Job: keep an 8 kg battery from jumping when a mobile robot crosses a door sill. Its sides are already held by the opening that it stands in; only upward movement is free.

Measure from the chassis plate's top face and the battery's centre line. The battery is 175 mm wide and its top is 22 mm above the plate. The plate has an M4 thread 112 mm to each side of the centre line. An electronics tray hangs overhead, and its lowest nuts are 35 mm above the plate.

Allow for an upward push of 80 N. Battery heights vary by about a millimetre, and the case is plastic, so don't let metal bear on it. Quantity: 200 a year.

A bridge over the battery does this with two screws. I bend it from a 40 mm wide strip of 1.9 mm S235.

Its underside sits 3.5 mm above the battery. A 5 mm foam strip stuck there is squeezed by 1.5 mm, which takes up the scatter in height and keeps steel off the case. The legs stand 3 mm clear of the battery's sides, so the strap drops on without scraping.

The feet turn outward and lie flat on the plate. Their holes are 5.5 mm for M4 screws, so bending errors don't matter.

Treated as a simple beam of 181 mm, the strip sees 80 × 181 / 8 = 1,810 N mm, or about 75 MPa. The top ends up 27 mm above the plate, under the tray's nuts.

The part in CadQuery (millimetres):

```python
"""Battery strap. z = 0 is the floor, so the plate's top face lies at z = 164.94; y = 0 is the battery's centre line."""

import cadquery as cq

CLEAR = {2: 2.4, 2.5: 2.9, 3: 3.4, 4: 4.5, 5: 5.5, 6: 6.6, 8: 9, 10: 11}  # ISO 273
SHEET = 1.9
SLAB = 7.94
CHASSIS_Z = 157
CHASSIS_T = SLAB
CHASSIS_TOP = CHASSIS_Z + CHASSIS_T
TUB_Z = 55
FOAM_GAP = 3.5
BATTERY = (330, 175, 130)
STRAP_W = 40
STRAP_Y = 112
BATTERY_TOP = TUB_Z + SHEET + BATTERY[2]
BEND = 2  # inside radius

top, side, end = BATTERY_TOP + FOAM_GAP, BATTERY[1] / 2 + 3, STRAP_Y + 10

strap = (
    cq.Workplane("YZ")
    .polyline([
        (-end, CHASSIS_TOP),
        (-side, CHASSIS_TOP),
        (-side, top),
        (side, top),
        (side, CHASSIS_TOP),
        (end, CHASSIS_TOP),
        (end, CHASSIS_TOP + SHEET),
        (side + SHEET, CHASSIS_TOP + SHEET),
        (side + SHEET, top + SHEET),
        (-side - SHEET, top + SHEET),
        (-side - SHEET, CHASSIS_TOP + SHEET),
        (-end, CHASSIS_TOP + SHEET),
    ])
    .close()
    .extrude(STRAP_W / 2, both=True)
)

# Inside of the bends, then the outside
strap = (
    strap.edges("|X")
    .filter(lambda e: abs(e.Center().y) < STRAP_Y and CHASSIS_TOP + SHEET / 2 < e.Center().z < top + SHEET / 2)
    .fillet(BEND)
)
strap = (
    strap.edges("|X and (<Z or >Z)")
    .filter(lambda e: abs(e.Center().y) < STRAP_Y)
    .fillet(BEND + SHEET)
)

# Screw holes in the feet
strap = (
    strap.copyWorkplane(cq.Workplane("XY", origin=(0, 0, CHASSIS_TOP + SHEET)))
    .pushPoints([(0, STRAP_Y), (0, -STRAP_Y)])
    .hole(CLEAR[5], SHEET)
)

result = strap
```
